A blotting unit needs 200 lower electrodes a year, each the positive plate under a wet paper stack 210 mm square, carrying 1.2 A in buffer with 20% methanol. The plate lies unglued on a flat acrylic bed, 210 mm square, which grows and shrinks between 4 and 60 °C; eight screws stand round it with their shanks 107.5 mm from the centre lines and their heads reaching in to 105.25 mm. Under each head the bed has an ear, level with it, that backs the plate's edge; the heads land on the ears' heels, 0.9 mm above the bed, and must pinch the edge lightly. A current strip 0.5 mm thick is welded to its underside near one edge, over a recess 0.7 mm deep in the bed, a hand may press on it with 300 N, and sputtering is available but no plating bath.

A positive plate of steel would dissolve, so this one is titanium grade 2 with 2 µm of sputtered platinum. The coating goes on after the strip is welded, so the weld cannot damage it.

The plate is a plain laser-cut square of 214 mm. It reaches 1.75 mm under the screw heads and stops 0.5 mm short of their shanks. That gap lets the bed shrink in the cold without squeezing the plate. Between the ears it also overhangs the bed by 2 mm on each side, so buffer drips off the edge instead of creeping underneath. There are no holes, so the whole transfer area is unbroken.

At 1 mm thick, the plate stands 0.1 mm above the heels, so the heads pinch it and it can still slide. A square of the sheet has a resistance of about 0.55 mΩ. The full 1.2 A then loses under a millivolt across it, and the field stays even. The bed carries the 300 N. The corners have a 1 mm radius.

The model, in OpenSCAD:

```openscad
// Anode.

$fn = 96;

plate = 214;
plate_r = 1;
plate_t = 1;

linear_extrude(plate_t)
    offset(r = plate_r)
        square(plate - 2 * plate_r, center = true);
```
